Please design the inner wall of the right-hand track on a 45 kg panel-washing crawler; 300 a year. Datum: x forward from the robot's middle, y outward from its centreline, z up from the glass.

The wall's inner face is at y 210. It joins two cross beams with faces at x ±305, z 60 to 140, by M6 bolts at y 230, z 78 and 122. The electrics tray (underside z 40) screws to the inner face with M4 at x -130, 0 and 130, z 55, and sealant must close that joint.

On the outside stand five M6 wheel axles at z 31, x -155, -30, 70, 144 and 198, and an M6 tie bar at x 0, z 95. An M6 idler axle at x -238, z 75 slides 7 mm each way; a flat steel slider on the bay side moves with it and covers its slot. At x 240, z 75 a 42 mm motor spigot passes, with four M5 screws on a 52 mm circle.

One wheel may carry 221 N; the motor reacts 12 N m. The belt starts at y 240. It meets a 25 mm step at x 265 and -263, and must touch it first. Wet, outdoors.

The wall has to hold a row of axles in line and also close one side of a wet-proof bay. I laser it from 4 mm 5052, so all the axle positions come from one cut, then fold two ends and powder coat it.

Both end flanges turn outward. The bay side stays flat for the tray and its sealant. They stop at y 239, clear of the belt, run the full 100 mm height of the wall's ends and take two bolts each.

The lower edge is at z 23 only where the wheel axles need metal around them. It rises to z 40 towards both ends. At 25 mm height the edge is at x 211, so the belt at 265 reaches a step 54 mm earlier.

The motor hole is 42.3 mm, a loose fit, because the spigot centres the parts on either side. At 12 N m each of its four screws carries 12 / (4 × 0.026) = 115 N. The tray's M4 threads are cut straight into the 4 mm sheet, so no nuts are needed there.

The idler's slot, 20.6 × 6.6 mm, opens into the bay. With the axle fully back the slider laps it by only 0.7 mm, and metal on metal doesn't keep water out. It needs a bead of sealant round the slider and over the axle screw's head once the belt is tensioned, renewed whenever the belt is reset.

The tie bar's hole, the motor hole and its four screw holes open into the bay too, and only dry metal faces shut them. Bed the tie bar's end, the bearing housing on the track side and the heads of its four screws in sealant as they go on.

CAD program (CadQuery, mm):

```python
"""Right plate. Here y points left from the robot's centreline, so the wall lies at y -210 to -239."""

from math import cos, radians, sin
import cadquery as cq

CLEAR = {3: 3.4, 4: 4.5, 5: 5.5, 6: 6.6, 8: 9}  # ISO 273 medium
TUBE_W = 30
TUBE_H = 80
BEAM_X = 320
FRAME_Z = 100
AXLE_Z = 75
FRAME_IN = BEAM_X - TUBE_W / 2
FRAME_TOP = FRAME_Z + TUBE_H / 2
SKIRT_LOW = 23
SKIRT_END_Z = 40
PLATE_T, PLATE_IN, PLATE_FLANGE = 4, 210, 239  # inner plates
PLATE_OUT, PLATE_BOLT_Y, PLATE_BOLT_Z = PLATE_IN + PLATE_T, 230, 22
TRAY_Z = SKIRT_END_Z
TRAY_SCREW_X, TRAY_SCREW_Z = (-130, 0, 130), 55
DRIVE_X = 240
IDLER_X = -238
TENSION = 7
TIE_X, TIE_Z = 0, 95
BELT_BACK = 6
WHEEL_D, WHEEL_X = 50, (-155, -30, 70, 144, 198)  # two stand ahead of the centre of mass, so that one may hang over a gap
WHEEL_Z = BELT_BACK + WHEEL_D / 2
B6004 = (20, 27, 42, 12)
GEAR_CIRCLE = 52


def polar(centre, r, angle):
    return centre[0] + r * cos(radians(angle)), centre[1] + r * sin(radians(angle))


def square(centre, circle):
    """Four places on a bolt circle."""
    return [polar(centre, circle / 2, 45 + 90 * k) for k in range(4)]


def flange(end, root, t):
    """A right-angled flange of inner radius t, from the wall's end where the bend begins."""
    bend = (end * root, -PLATE_IN - 2 * t)
    middle = 90 - 45 * end
    return (
        cq.Workplane("XY", origin=(0, 0, TRAY_Z))
        .moveTo(end * root, -PLATE_IN)
        .threePointArc(polar(bend, 2 * t, middle), (end * (root + 2 * t), bend[1]))
        .lineTo(end * (root + 2 * t), -PLATE_FLANGE)
        .lineTo(end * (root + t), -PLATE_FLANGE)
        .lineTo(end * (root + t), bend[1])
        .threePointArc(polar(bend, t, middle), (end * root, -PLATE_OUT))
        .close()
        .extrude(FRAME_TOP - TRAY_Z)
    )


root, first, last = FRAME_IN - 2 * PLATE_T, WHEEL_X[0], WHEEL_X[-1]

plate = (
    cq.Workplane("XZ", origin=(0, -PLATE_IN, 0))
    .polyline([(-root, FRAME_TOP), (-root, TRAY_Z), (first - 32, TRAY_Z), (first - 10, SKIRT_LOW), (last + 10, SKIRT_LOW),
               (last + 32, TRAY_Z), (root, TRAY_Z), (root, FRAME_TOP)])
    .close()
    .pushPoints([(TIE_X, TIE_Z), *[(x, WHEEL_Z) for x in WHEEL_X]])
    .circle(CLEAR[6] / 2)
    .pushPoints([(IDLER_X, AXLE_Z)])
    .slot2D(2 * TENSION + CLEAR[6], CLEAR[6])
    .pushPoints([(DRIVE_X, AXLE_Z)])
    .circle(B6004[2] / 2 + 0.15)
    .pushPoints(square((DRIVE_X, AXLE_Z), GEAR_CIRCLE))
    .circle(CLEAR[5] / 2)
    .pushPoints([(x, TRAY_SCREW_Z) for x in TRAY_SCREW_X])
    .circle(4 / 2)
    .extrude(PLATE_T)
)

for end in (-1, 1):
    plate = plate.union(flange(end, root, PLATE_T))

bolts = (
    cq.Workplane("YZ")
    .pushPoints([(-PLATE_BOLT_Y, FRAME_Z + z) for z in (-PLATE_BOLT_Z, PLATE_BOLT_Z)])
    .circle(CLEAR[6] / 2)
    .extrude(BEAM_X, both=True)
)

result = plate.cut(bolts)
```
